The plastic hood of a barn robot needs a stiff backbone that takes its hinges, gas springs, lock and charging mast. Datum is the lock's axis on the face under the hood; x runs toward the hinges. Six M6 hood screws come down at x 0, 270 and 540, 70 mm either side of the middle. The lock is a 19 mm barrel. Hinge lugs stand 347 mm apart inside, with 8 mm pins at x 639, 62 mm below the face. Gas springs of 130 N each push on 8 mm pins at x 369, 44 below. The mast's 38.1 mm tube crosses at x 485, 38 below, and is welded in; docking loads it with 50 Nm about x, a cow's push with 147 Nm about y. Hood and mast weigh 20 kg. The air is damp. Quantity: 60 yearly.

Pins on both sides and a face on top suggest a channel. It is laser-cut from 3.04 mm S355, folded with two bends and zinc plated, with no tooling. The plating waits until the mast's tube is welded in, since the weld would burn the zinc off and leave bare steel in the damp.

The channel is 344 mm wide outside, which leaves room for a thin washer at each lug. The mast's tube passes through both flanges, so its 50 Nm becomes a pair of forces of about 147 N, instead of twisting the web. Lock and hinges, 639 mm apart, hold the cow's 147 Nm with 230 N at each end. The flanges are 28 mm deep at the end beyond the lock and deepen toward the hinges. Beyond the last screws the web stops, and only two arms run on to the pins.

Two windows of 210 by 260 and 210 by 220 mm take out about 2.4 kg, and leave cross strips where the screws sit. The screw holes are 8.7 mm for clinch nuts, since nobody can hold a nut under the closed hood.

CAD program (CadQuery, mm):

```python
"""Hood spine. In the part, x starts 800 before the lock's axis: take off 800 to get the brief's x. z = 0 is the face under the hood, and z points up.
HINGE_X, STRUT_HEAD and the planes are in the robot's axes instead, x level from its nose tip and z up from the ground; local() turns such places into the part's."""

import math
import cadquery as cq

SHEET_T = 3.04
CLINCH_HOLE = 8.7
SIDES = (-1, 1)  # the two sides of the middle, along y
RIM_Z, RIM_ANGLE = 382, 7  # the hood's lower edge: its height at the nose tip, and its rise
RISE = math.tan(math.radians(RIM_ANGLE))
SEAL_H = 16
SILL = cq.Plane(origin=(0, 0, RIM_Z - SEAL_H), xDir=(1, 0, RISE), normal=(-RISE, 0, 1))
SPINE_FROM, SPINE_WEB_END, SPINE_HALF, SPINE_BOLTS, SPINE_BOLT_Y, PAD_T = 770, 1385, 172, (800, 1070, 1340), 70, 2
HINGE_X = 1442
HINGE_H = 14
STRUT_HEAD = (1170, 556)
PIN_HOLE = 8.3
LOCK_X = 800
LOCK_D = 19
STAY_D = 38.1
STAY_X = 1285
STAY_DROP = 38
HOOD_WALL = 4  # rotomoulded
HOLLOW_Z, HOLLOW_RISE = 524, 0.07  # the floor of the hollow in the hood's top, under which the spine lies: its height, carried on to x = 0, and its slope
HOLLOW = cq.Plane(origin=(0, 0, HOLLOW_Z), xDir=(1, 0, HOLLOW_RISE), normal=(-HOLLOW_RISE, 0, 1))


def uphill(x):
    """The distance to the place over x, along the robot's deck, which carries the hinge lugs and slopes as the hood's lower edge does."""
    return x * math.hypot(1, RISE)


HINGE = SILL.toWorldCoords((uphill(HINGE_X), 0, HINGE_H))
SPINE = cq.Plane(HOLLOW.toWorldCoords((0, 0, -HOOD_WALL - PAD_T)), HOLLOW.xDir, HOLLOW.zDir)
SPINE_HOLES = [(x, side * SPINE_BOLT_Y) for x in SPINE_BOLTS for side in SIDES]


def local(p):
    q = SPINE.toLocalCoords(p)
    return q.x, q.z


hinge, strut = local(HINGE), local(cq.Vector(STRUT_HEAD[0], 0, STRUT_HEAD[1]))
bend_radius = math.ceil(1.9 * SHEET_T)


def block(inset, radius):
    """A bar along the spine, this far inside the sheet's outer face, with its upper edges rounded."""
    return (
        cq.Workplane("YZ", origin=(SPINE_FROM, 0, 0))
        .moveTo(0, -45 - inset)
        .rect(2 * (SPINE_HALF - inset), 90)
        .extrude(hinge[0] + 20 - SPINE_FROM)
        .edges("|X and >Z")
        .fillet(radius)
    )


side = (
    cq.Workplane("XZ")
    .polyline([
        (SPINE_FROM, 1), (SPINE_WEB_END, 1), (SPINE_WEB_END, -20), (SPINE_WEB_END + 18, -42), (hinge[0], hinge[1] + 11),
        (hinge[0], hinge[1] - 11), (strut[0], strut[1] - 16), (SPINE_FROM, -28),
    ])
    .close()
    .extrude(SPINE_HALF + 1, both=True)
    .moveTo(*hinge)
    .circle(11)
    .extrude(SPINE_HALF + 1, both=True)
    .pushPoints([hinge, strut])
    .circle(PIN_HOLE / 2)
    .moveTo(STAY_X, -STAY_DROP)
    .circle((STAY_D + 0.3) / 2)
    .extrude(SPINE_HALF + 2, both=True, combine="cut")
)

openings = (
    cq.Workplane("XY")
    .moveTo(SPINE_BOLTS[0] + 135, 0)
    .rect(210, 260)
    .moveTo(SPINE_BOLTS[1] + 135, 0)
    .rect(210, 220)
    .extrude(-SHEET_T)
    .edges("|Z")
    .fillet(30)
    .pushPoints(SPINE_HOLES)
    .circle(CLINCH_HOLE / 2)
    .moveTo(LOCK_X, 0)
    .circle(LOCK_D / 2 + 0.15)
    .extrude(-SHEET_T)
)

result = (
    block(0, bend_radius + SHEET_T)
    .cut(block(SHEET_T, bend_radius))
    .intersect(side)
    .cut(openings)
)
```
